Design the base's main structure for a 43 kg indoor robot, 40 a year. Datum: floor under the axle's middle; x to the right as seen from the front, y rearward, z up.

On the side faces, x ±133, as (y, z):
- Wheel bearings: 36 mm bodies at (0, 97.5), four M4 on a 47 mm circle. Each wheel puts 211 N 32 mm outboard.
- Right motor: M4 at (-49, 138), (-49, 173.5), (14, 152), shifting 3 mm for belt tension; left has y reversed.
- Columns: M5 at (-14, 210), (76, 210), (-4, 225), (86, 225); 4 mm dowels at (0, 210), (72, 225); 23 N m each.
- Battery tray: 4 mm rivets at y 106, 140, 174, z 96.

Decks rest at z 237, M4 at x ±110, y -20, 14, 64, 110. Bumpers bolt under z 58, M4 at x ±92, y -76, -48, 146, 172. Sonar arrays hang to z 183 ahead of y -36 and behind 124. The caster swings 58 mm round y 190. A cover closes the nose; its holes and the electrics' follow their drawings.

Everything bolts to two side walls and a floor, so I make them one piece: 2 mm 5052, laser-cut and folded, which needs no tooling at 40 a year. One blank also fixes both axle holes to each other.

The walls reach z 237 only between y -35 and 123, where 35 mm flanges turn inward for the deck screws. Elsewhere they stop at 182.5, under the sonar arrays. The front corners of the floor are cut back, and narrow flanges there take the nose cover.

The bearing holes are 36.3 mm, so a housing's flange can spread the wheel's moment over the sheet. The motor posts get slots with 3 mm of run along the belt's line. A 136 mm round cut-out opens the floor's rear edge for the caster.

Clinch nuts give threads in thin sheet. The dowel holes are reamed in a jig and masked from the powder coat, 0.02 mm under size to hold the dowels.

The model, in build123d:

```python
"""Chassis."""

import math
from build123d import *

SIDES = (1, -1)
X, Y, Z = Vector(1, 0, 0), Vector(0, 1, 0), Vector(0, 0, 1)
DOWN = (Align.CENTER, Align.CENTER, Align.MAX)


def sin(degrees):
    return math.sin(math.radians(degrees))


def cos(degrees):
    return math.cos(math.radians(degrees))


def seat(at, out, across=None):
    """The place of a fastener or a panel part: z points out of the face that it bears on."""
    return Location(Plane(origin=at, x_dir=across, z_dir=out))


def each(homes, seats):
    return [home * s for home in homes for s in seats]


THIN = 1.5
SHEET = 2  # chassis and brackets
PLATE = 3  # decks, trays and bumper carriers
BEND_R = {THIN: 1.5, SHEET: 2, PLATE: 4}  # inside
EDGE_R = 2  # free corners of blanks
CLEAR = {2: 2.4, 3: 3.4, 4: 4.5, 5: 5.5, 6: 6.6}
CLINCH = {3: 4.2, 4: 5.4, 5: 6.4}  # holes of self-clinching nuts and standoffs
RIVET_HOLE = {3: 3.1, 4: 4.1}
PRESS_FIT = 0.02
DSUB = {9: (25, 16.4, 20.5), 44: (47, 38.4, 42.5)}  # jack posts apart, width of the insert, width of the cut-out
DSUB_CUT = 11.4
JACK_SLOT = 3.1
BODY_HALF = 133
WALL_X = BODY_HALF - SHEET  # inner face of the side walls
FLOOR_Z = 58
DECK_Z = 237  # underside of the base decks
WAIST_Z = 182.5  # top of the walls under the sonar rings
TOP_WALL = (-35, 123)  # the side walls reach the decks between the rings
TOP_FLANGE = 35
BODY_REAR = 192
NOSE_Y = -108
NOSE_HALF = 82
NOSE_ANGLE = 40
NOSE_FACET = (BODY_HALF - NOSE_HALF) / cos(NOSE_ANGLE)
WALL_FRONT = NOSE_Y + NOSE_FACET * sin(NOSE_ANGLE) + THIN / cos(NOSE_ANGLE)
NOSE_FLANGE = (24, 68, 178)  # width, bottom, top
NOSE_FACETS = [seat((s * NOSE_HALF, NOSE_Y, 0), (s * sin(NOSE_ANGLE), -cos(NOSE_ANGLE), 0), (cos(NOSE_ANGLE), s * sin(NOSE_ANGLE), 0)) for s in SIDES]
NOSE_SCREWS = [facet * Pos(s * 53, z, 0) for s, facet in zip(SIDES, NOSE_FACETS) for z in (80, 166)]
FRONT_DECK_SCREWS = [seat((s * 110, y, DECK_Z + PLATE), Z) for s in SIDES for y in (-20, 14)]
REAR_DECK_SCREWS = [seat((s * 110, y, DECK_Z + PLATE), Z) for s in SIDES for y in (64, 110)]
GROMMET_HOLE = 20
COLUMN_SOCKETS = [seat((s * BODY_HALF, 36, 216), X * s, Y) for s in SIDES]  # each column's harness unplugs here
HARNESS_HOLES = [seat((x, y, FLOOR_Z + SHEET), Z) for x, y in ((-112, -56), (-88, 100))]  # bumper leads
MAIN_SWITCH = seat((BODY_HALF, 150, 155), X, Z)
CHARGE_SOCKET = seat((BODY_HALF, 150, 125), X, Z)
WHEEL_D = 195
DRIVES = [seat((0, 0, WHEEL_D / 2), X * s, Y * s) for s in SIDES]
HOUSING_D = 36
HOUSING_PCD = 47
QUARTERS = (45, 135, 225, 315)
HOUSING_SCREWS = [Rot(0, 0, a) * Pos(HOUSING_PCD / 2, 0, BODY_HALF) for a in QUARTERS]
MOTOR_ANGLE = 113.5  # of the line of centres; one motor lies before the axle, one behind
MOTOR_POSTS = [(-49, 40.5), (-49, 76), (14, 54.5)]
BELT_SLACK = 3  # the posts' screws sit in slots of the side wall, where the belt is tensioned
TRAY_RIVETS = [seat((s * BODY_HALF, y, 96), X * s) for s in SIDES for y in (106, 140, 174)]
CASTER_Y = 190
CASTER_ROOM = 68
SHELF_RIVETS = [seat((s * BODY_HALF, y, 196), X * s) for s in SIDES for y in (-20, 48)]
COMPUTER_Y = -50
COMPUTER_SCREWS = [seat((s * 55, COMPUTER_Y + y, FLOOR_Z), -Z) for s in SIDES for y in (-35, 35)]
RESISTOR_FOOT = (9.5, 28, 2)
RESISTOR_HOLES = (39.7, 21.4)
RESISTOR_AT = seat((WALL_X, 50, 136), -X, Z)  # the side wall behind the right wheel is its heat sink
RESISTOR_SCREWS = [RESISTOR_AT * Pos(s * RESISTOR_HOLES[0] / 2, s * RESISTOR_HOLES[1] / 2, RESISTOR_FOOT[2]) for s in SIDES]
CARRIER_SCREWS = [[seat((s * 92, y, FLOOR_Z - PLATE), -Z) for s in SIDES for y in ys] for ys in ((-76, -48), (146, 172))]
COLUMN_SCREWS = [[seat((s * (BODY_HALF + SHEET), y, z), X * s) for y, z in ((-14, 210), (76, 210), (-4, 225), (86, 225))] for s in SIDES]
COLUMN_DOWELS, COLUMN_DOWEL = [[seat((s * BODY_HALF, y, z), X * s) for y, z in ((0, 210), (72, 225))] for s in SIDES], (4, 8)


def folded(thickness, into, *panels):
    """A bent sheet. The panels are the flat faces of one side, drawn to their sharp corners; where two share an edge the sheet is bent.
    The metal lies behind the first panel in the direction into."""
    corners = [[Vector(p) for p in panel] for panel in panels]
    sides = [list(zip(c, c[1:] + c[:1])) for c in corners]
    normals = [sum((a.cross(b) for a, b in s), Vector()).normalized() for s in sides]
    metal, set_back, bends = {0: Vector(into).normalized()}, [[0.0] * len(c) for c in corners], []
    for child in range(1, len(panels)):
        for parent, i, j in ((p, i, j) for p in range(child) for i in range(len(sides[p])) for j in range(len(sides[child]))):
            (a, b), (c, d) = sides[parent][i], sides[child][j]
            along = (b - a).normalized()
            low, high = sorted(((c - a).dot(along), (d - a).dot(along)))
            low, high = max(low, 0), min(high, (b - a).length)
            if max((c - a).cross(along).length, (d - a).cross(along).length) < 1e-4 and high - low > 1:
                break
        else:
            raise ValueError(f"panel {child} shares no edge with an earlier one")
        back, on = normals[parent].cross(along), normals[child].cross((d - c).normalized())
        angle, way = (-back).get_angle(on), 1 if on.dot(metal[parent]) > 0 else -1
        radius = BEND_R[thickness] + (thickness if way > 0 else 0)
        metal[child] = back * way * sin(angle) + metal[parent] * cos(angle)
        set_back[parent][i] = set_back[child][j] = radius * math.tan(math.radians(angle / 2))
        bends.append((parent, i, child, j, a + back * set_back[parent][i], along, back, low, high, angle, way * radius))
    solids = []
    for k, edges in enumerate(sides):
        ways = [(b - a).normalized() for a, b in edges]
        corners[k] = [a + (ways[i] * set_back[k][i - 1] - ways[i - 1] * set_back[k][i]) / ways[i - 1].cross(ways[i]).dot(normals[k]) for i, (a, _) in enumerate(edges)]
        face = Face(Wire.make_polygon(corners[k]))
        free = [p for i, p in enumerate(corners[k]) if not set_back[k][i - 1] + set_back[k][i] and ways[i - 1].get_angle(ways[i]) > 30]
        free = [v for v in face.vertices() if any((Vector(v) - p).length < 1e-6 for p in free)]
        solids.append(Solid.extrude(face.fillet_2d(EDGE_R, free) if free else face, metal[k] * thickness))
    for parent, i, child, j, start, along, back, low, high, angle, radius in bends:
        for k, n in ((parent, i), (child, j)):
            ends = [(corners[k][m % len(corners[k])] - start).dot(along) for m in (n, n + 1)]
            low, high = max(low, min(ends)), min(high, max(ends))
        p, q, deep = start + along * low, start + along * high, metal[parent] * thickness
        axis = Axis(start + metal[parent] * radius, metal[parent].cross(back) * radius)
        solids.append(Solid.revolve(Face(Wire.make_polygon([p, q, q + deep, p + deep])), angle, axis))
    return solids[0].fuse(*solids[1:], tol=1e-5).clean() if bends else solids[0]


def flange(a, b, reach):
    """A square-ended panel on the edge from a to b."""
    return [Vector(a), Vector(b), Vector(b) + reach, Vector(a) + reach]


def mirrored(points):
    """A whole outline from its right half."""
    return [*points, *[(-p[0], *p[1:]) for p in map(tuple, reversed(points)) if abs(p[0]) > 1e-6]]


def bore(seats, diameter, depth=8):
    with Locations(*[s * Pos(0, 0, 0.5) for s in seats]):
        Cylinder(diameter / 2, depth + 0.5, align=DOWN, mode=Mode.SUBTRACT)


def window(seats, width, height, radius, depth=8):
    for s in seats:
        with BuildSketch(Plane(s * Pos(0, 0, 0.5)), mode=Mode.PRIVATE) as opening:
            RectangleRounded(width, height, radius)
        extrude(opening.sketch, -depth - 0.5, mode=Mode.SUBTRACT)


def d_cutout(seats, poles):
    apart, _, width = DSUB[poles]
    window(seats, width, DSUB_CUT, 1.5)
    window(seats, apart + JACK_SLOT, JACK_SLOT, 1.5)


front, rear = TOP_WALL
reach, low, high = NOSE_FLANGE
nose = [(BODY_HALF, BODY_REAR, FLOOR_Z), (BODY_HALF, WALL_FRONT + 1, FLOOR_Z), (NOSE_HALF - 1, NOSE_Y + 2, FLOOR_Z)]
panels = [mirrored(nose)]
for s in SIDES:
    x = s * BODY_HALF
    panels.append([(x, y, z) for y, z in [(WALL_FRONT, FLOOR_Z), (BODY_REAR, FLOOR_Z), (BODY_REAR, WAIST_Z), (rear, WAIST_Z), (rear, DECK_Z),
                                          (front, DECK_Z), (front, WAIST_Z), (WALL_FRONT, WAIST_Z)]])
    panels.append(flange((x, front, DECK_Z), (x, rear, DECK_Z), X * -s * TOP_FLANGE))
    panels.append(flange((x, WALL_FRONT, low), (x, WALL_FRONT, high), Vector(-s * cos(NOSE_ANGLE), -sin(NOSE_ANGLE)) * reach))
with BuildPart() as chassis:
    add(folded(SHEET, Z, *panels))
    bore([Pos(0, CASTER_Y, FLOOR_Z + SHEET)], 2 * CASTER_ROOM, SHEET)
    bore(each(DRIVES, [Pos(0, 0, BODY_HALF)]), HOUSING_D + 0.3)
    bore(each(DRIVES, HOUSING_SCREWS) + COMPUTER_SCREWS, CLEAR[4])
    with BuildSketch(*map(Plane, each(DRIVES, [Pos(*at, BODY_HALF) for at in MOTOR_POSTS]))):
        SlotCenterToCenter(BELT_SLACK, CLEAR[4], rotation=MOTOR_ANGLE)
    extrude(amount=-SHEET, mode=Mode.SUBTRACT)
    bore(NOSE_SCREWS + RESISTOR_SCREWS, CLINCH[3])
    bore(FRONT_DECK_SCREWS + REAR_DECK_SCREWS + CARRIER_SCREWS[0] + CARRIER_SCREWS[1], CLINCH[4])
    bore(COLUMN_SCREWS[0] + COLUMN_SCREWS[1], CLINCH[5])
    bore(TRAY_RIVETS, RIVET_HOLE[4])
    bore(SHELF_RIVETS, RIVET_HOLE[3])
    bore(COLUMN_DOWELS[0] + COLUMN_DOWELS[1], COLUMN_DOWEL[0] - PRESS_FIT)
    d_cutout(COLUMN_SOCKETS, 44)
    bore(HARNESS_HOLES, GROMMET_HOLE)
    bore([MAIN_SWITCH, CHARGE_SOCKET], 12.3)

result = chassis.part
```
